Two gearmotors of a robot car hang from this plate, which is itself held 10 mm under the deck. The datum is the middle of the rear axle, y to the rear, in mm. M3 spacers stand at (±58.5, 43) and (±24, -54.5). The left motor's bracket has M3 screws at (31, 10), (23, -2), (23, -37) and (31, -42), and two upright tabs, 2 thick and 5 wide, with inner faces at x 39 and middles at y 19.5 and -51.5; the right one is the same turned half round. Flat plugs 17.3 wide come up at (0, ±28), and their leads must be tied down. Rear tyres of 65 diameter have inner faces at x ±47, and the plate's underside is 24 above the axle. It carries 20 N; 2,000 plates a year.

The tyres decide the outline. Between them the plate is 84 mm wide, 5 mm clear on each side. The rear spacers stand further out than that, so wings 128 mm across begin at y 31.5. At this height the tyre reaches only 21.9 mm behind the axle, which leaves over 9 mm.

It is laser-cut from 4 mm acrylic. With 20 N midway between spacers 97.5 mm apart, the moment is 488 N mm. Even 60 mm of net width would hold that to 3 MPa.

Four notches take the brackets' tabs. Their inner edges lie exactly at x ±39 and set the motors square. Along the car the notches are 7.4 mm for a 5 mm tab, so the tabs drop in freely. The screw holes are 3.4 mm, so that the screws never fight the notches. Two windows of 22 x 14 mm pass the plugs, and a pair of holes 16 mm apart beside each takes a cable tie.

CAD program (CadQuery, mm):

```python
"""Motor plate. x and y are as in the brief; z = 0 is the plate's underside, 24 above the rear axle."""

import cadquery as cq

SIDES = (-1, 1)
M3_CLEAR = 3.4
M3_CLOSE = 3.2
PLATE_T = 4


def pairs(*spots):
    """Each spot and its mirror image across the centre line."""
    return [(side * x, y) for x, y in spots for side in SIDES]


def outline(*spots):
    """A closed outline from its left half, listed from the tail to the nose."""
    return [(-x, y) for x, y in spots] + list(spots[::-1])


SPACER_SPOTS = pairs((58.5, 43), (24, -54.5))
MOTOR_PLATE_WING = [(64, 53.5), (64, 31.5)]
MOTOR_PLATE_NECK = [(42, 31.5), (42, -62)]
MOTOR_PLATE_R = 5
PLUG_WINDOW = (22, 14)
TIE_X, TIE_PITCH = 14, 16  # the cable ties' holes
NOTCH_SIZE, NOTCH_R = (5, 7.4), 1  # for the motor brackets' tabs
GEARBOX_X = 39
MOTOR_OFFSET = 28
MOTOR_BRACKET_SPAN = (-47, 15)
MOTOR_FOOT_HOLES = [(10, 8), (-2, 16), (-37, 16), (-42, 8)]  # along the bracket, and inboard of the gearbox face
TAB_W = 5
TAB_RELIEF = 2
TAB_SPOTS = [end + way * (TAB_RELIEF + TAB_W / 2) for end, way in zip(MOTOR_BRACKET_SPAN, SIDES)]
MOTOR_SCREW_SPOTS = [(side * (GEARBOX_X - inboard), side * along) for side in SIDES for along, inboard in MOTOR_FOOT_HOLES]
NOTCH_SPOTS = [(side * (GEARBOX_X + NOTCH_SIZE[0] / 2), side * along) for side in SIDES for along in TAB_SPOTS]
TIE_SPOTS = [(-side * TIE_X, -side * MOTOR_OFFSET) for side in SIDES]

notches = (
    cq.Workplane("XY")
    .pushPoints(NOTCH_SPOTS)
    .rect(*NOTCH_SIZE)
    .extrude(PLATE_T)
    .edges("|Z")
    .fillet(NOTCH_R)
)

plate = (
    cq.Workplane("XY")
    .polyline(outline(*MOTOR_PLATE_WING, *MOTOR_PLATE_NECK))
    .close()
    .extrude(PLATE_T)
    .edges("|Z")
    .fillet(MOTOR_PLATE_R)
    .cut(notches)
    .faces(">Z")
    .workplane(origin=(0, 0, 0))
    .pushPoints([(0, side * MOTOR_OFFSET) for side in SIDES])
    .slot2D(*PLUG_WINDOW, angle=90)
    .cutThruAll()
    .pushPoints(SPACER_SPOTS)
    .hole(M3_CLOSE)
    .pushPoints(MOTOR_SCREW_SPOTS + [(x, y + end * TIE_PITCH / 2) for x, y in TIE_SPOTS for end in SIDES])
    .hole(M3_CLEAR)
)

result = plate
```
